Eight motor speed controllers, each 35 × 19 × 6 mm, lose 20 W together inside a sealed hull and must pass it to the end cap, whose outside is cooled by water of up to 40 °C. Measured from the cap's inner face and the hull's axis, the cap offers two M4 threads 48 mm apart, 5 mm below the axis. Cable nuts, 16 mm across flats, with bolt ends 8 mm tall, stand in rows 22 mm above and below the axis, and at 43 mm either side, 11.5 mm above and below it. The controllers' rear ends must stay at least 85 mm from the cap so that cables can turn. A bulkhead 60 mm in leaves an opening 98 mm wide from 1 to 22 mm above the axis. 20 a year.

The heat has to travel 100 mm through metal, so conductivity counts more than strength. That points to nearly pure aluminium, 1050, which also bends easily at 5 mm. It is laser-cut and bent once.

Four controllers sit side by side on each face. They span 85 mm, so the plate is 88 mm wide there and 121.5 mm long. Near the cap it narrows to 64 mm and passes between the side nuts with under 2 mm to spare.

The foot is 25 mm high and fits between the upper and lower rows of nuts. Two M4 screws hold it to the cap with heat paste between. Their holes lie close to the bend, so they are drilled after it.

From cap to the controllers' middle the metal adds 0.038/(222 × 0.064 × 0.005) + 0.066/(222 × 0.088 × 0.005) = 1.2 K/W, or 24 K at 20 W. The joint and the cap come on top.

The part in build123d (millimetres):

```python
"""Controller heat sink. Carries four speed controllers on each face; its foot is screwed with heat paste to the stern cap, which the water cools.
About 1.6 K/W in all, so the 20 W that they lose at full thrust warm it by 32 K. x runs from the cap's inner face; z points down from the plate's upper face, 13 mm above the hull's axis."""

from build123d import *

SIDES = (-1, 1)  # starboard, port
CLEAR = {2: 2.4, 2.5: 2.9, 3: 3.4, 4: 4.5, 5: 5.5}
BEND_R = 1.25  # inside radius of a bend, in thicknesses
TUBE_END = 294
FLANGE_T = 10
ANCHOR_Z = -4
ANCHOR_PITCH = 30
BRACKET_SCREW_Z = -58
BRACKET_PITCH = 30
CAP_X = -TUBE_END - FLANGE_T
ESC_X = -200
ESC_SIZE = (35, 19, 6)
SINK_T, SINK_TOP, SINK_W, SINK_NECK, SINK_FOOT, SINK_SCREW_Z, SINK_PITCH = 5, 13, 88, (38, 64), 25, -5, 48
SINK_L = ESC_X + ESC_SIZE[0] / 2 - CAP_X
LOW = (Align.CENTER, Align.CENTER, Align.MIN)
CUT = Mode.SUBTRACT
SINK_SCREWS, ANCHOR_SCREWS, BRACKET_SCREWS = ([(s * pitch / 2, z) for s in SIDES]
                                              for pitch, z in ((SINK_PITCH, SINK_SCREW_Z), (ANCHOR_PITCH, ANCHOR_Z), (BRACKET_PITCH, BRACKET_SCREW_Z)))


def round_bar(d, z0, z1, mode=Mode.ADD, at=((0, 0),)):
    with Locations(*[(x, y, min(z0, z1)) for x, y in at]):
        Cylinder(d / 2, abs(z1 - z0), align=LOW, mode=mode)


def block(xs, ys, zs, mode=Mode.ADD):
    with Locations((sum(xs) / 2, sum(ys) / 2, sum(zs) / 2)):
        Box(*(abs(b - a) for a, b in (xs, ys, zs)), mode=mode)


def cross_holes(d, x0, x1, places, level):
    """Holes along x at (y, height), in a piece whose z = 0 lies at that level."""
    with Locations(Plane.YZ.location):
        round_bar(d, x0, x1, CUT, [(y, abs(z - level)) for y, z in places])


def bent_strip(length, width, t, flanges):
    """Sheet along x with a flange turned toward +z at x = 0, and another at the far end if a second height is given."""
    with BuildSketch(Plane.XZ, mode=Mode.PRIVATE) as section:
        Rectangle(length, t, align=Align.MIN)
        for end, inward, high in zip((0, length), (t, -t), flanges):
            with Locations((end + inward / 2, high / 2)):
                Rectangle(t, high)
            fillet(section.vertices().sort_by_distance((end + inward, t, 0))[0], BEND_R * t)
            fillet(section.vertices().sort_by_distance((end, 0, 0))[0], (BEND_R + 1) * t)
    extrude(section.sketch, amount=width / 2, both=True)


with BuildPart() as sink:
    bent_strip(SINK_L, SINK_NECK[1], SINK_T, [SINK_FOOT])
    block((SINK_NECK[0], SINK_L), (-SINK_W / 2, SINK_W / 2), (0, SINK_T))
    cross_holes(CLEAR[4], 0, SINK_T, SINK_SCREWS, SINK_TOP)

result = sink.part
```
